Servos in a drone's wing and tail hang on hatches that unscrew from below, and each hatch needs something inside the skin to screw to. The hatch is 72 × 62 mm and 2 mm thick, with holes for 2.2 × 6.5 mm tapping screws 32 mm and 27 mm either side of its centre, which is the datum. A plywood web stands 36 mm behind that centre and a plywood rib 31 mm outboard, both square to the hatch, and both can carry the part. In the tail, where the skin curves, the web ends about 3 mm above the hatch's inner face, and the rib's lower edge slopes from there down to it over some 40 mm. The servo and its lugs, 56 × 45 mm, must pass through. At its peak the servo's pushrod pulls with 89 N along the 72 mm side, 26 mm below the hatch's inner face. With six in each aircraft, 120 are needed a year.

The pull of 89 N, 26 mm below the joint, tips the hatch with 2.3 N m. Shared by screws 64 mm apart, that is about 18 N on each of two, which 2.2 mm tapping screws hold in nylon.

The frame is a plain ring of PA12, printed from powder, 71.8 × 61.8 mm outside. That leaves 0.1 mm for glue against the web and the rib. The opening is 58 × 48 mm, so the servo passes with at least 1 mm a side. The 7 mm rim that remains has room for 1.7 mm pilot holes.

It is 8 mm deep. The screws reach 4.5 mm into it, and the two glued sides offer about 1,000 mm² in the wing and 700 mm² in the tail, so the bond sees well under 1 MPa. The pilot holes run right through, which lets powder out.

The model, in build123d:

```python
"""Hatch frame."""

from build123d import *

GLUE = 0.1
PILOT = {2.2: 1.7, 2.9: 2.3}  # for tapping screws
CUTTER_R = 3.5
HATCH_X0 = -46
HATCH_X1 = 26
HATCH_Y0 = -35
HATCH_Y1 = 27
HATCH_RIM = 7
SIDES = (1, -1)


def corners(x, y, x0=0, y0=0):
    return [(x0 + i * x, y0 + j * y) for i in SIDES for j in SIDES]


HATCH_SIZE = (HATCH_X1 - HATCH_X0, HATCH_Y1 - HATCH_Y0)
HATCH_SCREWS = corners((HATCH_SIZE[0] - HATCH_RIM) / 2 - 0.5, (HATCH_SIZE[1] - HATCH_RIM) / 2 - 0.5)

with BuildPart() as frame:
    with BuildSketch():
        RectangleRounded(HATCH_SIZE[0] - 2 * GLUE, HATCH_SIZE[1] - 2 * GLUE, CUTTER_R)
        RectangleRounded(*(size - 2 * HATCH_RIM for size in HATCH_SIZE), 1, mode=Mode.SUBTRACT)
        with Locations(*HATCH_SCREWS):
            Circle(PILOT[2.2] / 2, mode=Mode.SUBTRACT)
    extrude(amount=8)

result = frame.part
```
